- Coils up the spare tail of a chain-like arm behind its drive, on a wooden table top.
- Datum: table surface at the middle of the coil. The drive's rear opening is at x = −172, y = −27, facing the case.
- Chain: links 25.5 mm long, 26 mm wide over thin ribs, 30 mm high, able to turn 50° at each joint. Its underside leaves the drive 9 mm above the table and may droop to 5 mm.
- Up to 265 mm of chain must go in. Two springy toothed strips, 8 mm high at the chain's mid-height, run on 122 mm past its end while it is straight, and press outward. With the chain fully in and coiled, the inner strip runs on about 150 mm and the outer about 100 mm.
- The chain slides in and out many times a day, with little force to spare.
- Free table: x from −90 to 115, y from −110 to 110.
- Indoors, no load but the chain. Yearly need: five.

Only friction and room matter here, as the case carries nothing but loose chain. A round guide 160 mm across puts the links' middles on a radius of about 67 mm. One turn there is 421 mm, enough for the 265 mm of chain, and each joint turns about 22°, less than half of what it can.

The strips set the guide's size. With the chain fully in, a guide of 140 mm would let the inner strip's end run some 20 to 45 mm past the entry's lip and into the entering chain, where it could catch. At 160 mm the strip ends about 20 mm short of the lip, and the tabs reach y = ±104, still on the free table.

The wall is nearly 5 mm thick and 30 mm high. That is lower than the chain's top but covers the toothed strips, whose free ends press on it. The floor is 8 mm high, just under the chain's path, and a ramp at the entry starts at 4 mm to lift a drooping end. The entry's lip has a 10 mm radius, so ribs and teeth slide over it both ways.

Outside the round, the floor is only 3 mm thick in the three corners away from the entry. Two tabs take the table screws. PLA is printed floor down; ABS of this size would warp.

CAD program (CadQuery, mm):

```python
"""Storage case."""

import cadquery as cq

LEAD_IN = 0.4
GUIDE_D = 160  # keeps the inner strip's end short of the lip
CASE_WALL = 5
CASE_W = GUIDE_D + 2 * CASE_WALL
CASE_H = 30
CASE_FLOOR = 8
CORNER_FLOOR = 3
LIP_Y = -33
LIP_X = -77
LIP_R = 10  # ribs and teeth slide over it both ways
LIP_CORNER_R = 2
RAMP = (16, 4)  # lifts the sagging tail on to the floor
TAB_W = 40
TAB_L = 19
TAB_T = 4
TAB_HOLES = (20, 188)
TAB_HOLE_D = 3.8
UP = (True, True, False)

half, bore = CASE_W / 2, GUIDE_D / 2
entry_y = LIP_Y + LIP_R

floor = (
    cq.Workplane("XY")
    .circle(half - LEAD_IN)
    .extrude(CASE_FLOOR)
    .union(
        cq.Workplane("XY", origin=(-half, -half, 0))
        .rect(half, half + entry_y, centered=False)
        .extrude(CASE_FLOOR)
    )
)

# The entry runs in along the near wall
cavity = (
    cq.Workplane("XY")
    .moveTo(0, -bore)
    .threePointArc((bore, 0), (0, bore))
    .threePointArc((-bore * 0.8, bore * 0.6), (-((bore**2 - entry_y**2) ** 0.5), entry_y))
    .lineTo(-half, entry_y)
    .lineTo(-half, -bore)
    .close()
    .extrude(CASE_H)
)
walls = (
    cq.Workplane("XY")
    .rect(CASE_W, CASE_W)
    .rect(GUIDE_D, GUIDE_D)
    .extrude(CASE_H)
    .union(cq.Workplane("XY").circle(half - LEAD_IN).extrude(CASE_H))
    .cut(cavity)
)

# Its lip is round
lip = (
    cq.Workplane("XY")
    .pushPoints([(LIP_X, entry_y)])
    .circle(LIP_R)
    .extrude(CASE_H)
    .intersect(cq.Workplane("XY").box(CASE_W, CASE_W, CASE_H, centered=UP))
    .cut(cq.Workplane("XY").circle(bore).extrude(CASE_H))
    .edges("|Z")
    .filter(lambda e: e.Center().y < entry_y)
    .fillet(LIP_CORNER_R)
)

ramp = (
    cq.Workplane("XZ", origin=(0, -bore, 0))
    .polyline([(-half, CASE_FLOOR), (-half, CASE_FLOOR - RAMP[1]), (RAMP[0] - half, CASE_FLOOR)])
    .close()
    .extrude(-(bore + LIP_Y - LEAD_IN))
)

tabs = (
    cq.Workplane("XY")
    .box(TAB_W, CASE_W + 2 * TAB_L, TAB_T, centered=UP)
    .cut(
        cq.Workplane("XY")
        .rarray(*TAB_HOLES, 2, 2)
        .circle(TAB_HOLE_D / 2)
        .extrude(TAB_T)
    )
)

result = (
    cq.Workplane("XY")
    .box(CASE_W, CASE_W, CORNER_FLOOR, centered=UP)
    .union(floor)
    .union(walls)
    .union(lip)
    .cut(ramp)
    .union(tabs)
)
```
